Behind the column of an embroidery machine two belts run between three pulleys. They need a guard that also carries the shaft encoder.

- Datum: heights from table top, Y from the needle, X from the column's middle.
- Column: 100 mm wide, from Z -50 to 262, with its back face at Y 885. M4 threads in both sides at Y 880, Z -10 and Z 230. Column and cover are painted.
- Deck sheets of the base: from X ±52 outward, beside the cover's foot.
- Pulleys and the lower shaft reach back to Y 934, and the screw head of a belt roller to Y 942.9.
- Encoder: 90 g, on an outer face at Y 945. The 15 mm shaft passes at X 0, Z 200. Its ears are fixed at X ±26 with M3 threads.
- The encoder's cable enters at X -34, Z 150, in a grommet for a 10 mm hole.
- Top and bottom are closed by separate welded sheets, 100 mm wide.
- No finger may reach the belts. It comes off for belt changes.
- 150 a year.

Three flat sides and an open front make one bent sheet. I cut it by laser from 1.5 mm DC01 and fold it twice into a U, 312 mm high. That is stiff enough for a 90 g encoder. Its back clears the pulleys by 9.5 mm, but the roller's screw head, which stands still, by only 0.6 mm.

The sides lie outside the column and overlap it, so no gap opens toward the belts. Four screws from the sides hold the cover, and it draws off straight back once the encoder and what sits on the shaft behind it are removed.

That takes some play. At 100 mm wide inside, just like the column, 0.06 mm of paint on each of the four faces that meet would make it 0.24 mm too tight. So I fold the U 100.5 mm wide inside, which leaves 0.26 mm of play after painting. At 103.5 mm outside it still stands between the deck sheets, which are 104 mm apart. I ask the designer of the sheets that close its top and bottom to cut them 100.5 mm wide instead of 100 mm, or their welds draw the sides in again.

The back has a 20 mm hole for the 15 mm shaft and a 10 mm one for the grommet. At 1.5 mm the sheet is too thin for M3 threads, so two 4.2 mm holes take clinch nuts for the encoder's ears.

Hands meet the rim at every belt change, so its cut edges are broken by 0.3 mm.

CAD program (CadQuery, mm):

```python
"""Belt cover."""

import cadquery as cq

BASE_Y = (-30, 945)
DECK_Z = -50
ARM_W = 100
ARM_Z = (112, 262)
FLANGE_T = 10
COLUMN_Y = (685, 875)
BACK_Y = COLUMN_Y[1] + FLANGE_T
MAIN_Z = 200
COVER_T, COVER_SCREW_Z, ENCODER_EAR = 1.5, (-10, 230), 26
COVER_PLAY = 0.5  # over the width of the column, for the paint on both and to draw the cover off
EDGE_BREAK = 0.3  # on the cut edges that a hand meets, where a piece is too large to tumble
CLEARANCE = {3: 3.4, 4: 4.5, 5: 5.5, 6: 6.6, 8: 9}

COVER_SCREWS = [(BACK_Y - FLANGE_T / 2, z) for z in COVER_SCREW_Z]
ENCODER_LEAD = (-34, 150)

x, y = ARM_W / 2 + COVER_PLAY / 2 + COVER_T, BASE_Y[1]  # outside of the sheet
front = COLUMN_Y[1] - 3

# The bent sheet
cover = (
    cq.Workplane("XY", origin=(0, 0, DECK_Z))
    .polyline([
        (-x, front),
        (-x, y),
        (x, y),
        (x, front),
        (x - COVER_T, front),
        (x - COVER_T, y - COVER_T),
        (-x + COVER_T, y - COVER_T),
        (-x + COVER_T, front),
    ])
    .close()
    .extrude(ARM_Z[1] - DECK_Z)
)
cover = cover.edges("|Z").edges(">>Y[-2]").fillet(COVER_T)
cover = cover.edges("|Z").edges(">Y").fillet(2 * COVER_T)

# The cut edges on both sides of the sheet, but not those across its thickness
cover = (
    cover.faces("<Z or >Z or <Y")
    .edges()
    .filter(lambda edge: abs(edge.Length() - COVER_T) > 0.001)
    .chamfer(EDGE_BREAK)
)

sides = cq.Workplane("YZ")
back = cq.Workplane("XZ", origin=(0, BASE_Y[1], 0))
result = (
    cover.copyWorkplane(sides)
    .pushPoints(COVER_SCREWS)
    .circle(CLEARANCE[4] / 2)
    .cutBlind(x + COVER_T, both=True)
    .copyWorkplane(back)
    .pushPoints([(0, MAIN_Z)])
    .circle(20 / 2)
    .cutBlind(COVER_T)
    .copyWorkplane(back)
    .pushPoints([ENCODER_LEAD])
    .circle(10 / 2)
    .cutBlind(COVER_T)
    .copyWorkplane(back)
    .pushPoints([(-ENCODER_EAR, MAIN_Z), (ENCODER_EAR, MAIN_Z)])
    .circle(4.2 / 2)  # clinch nuts M3
    .cutBlind(COVER_T)
)
```
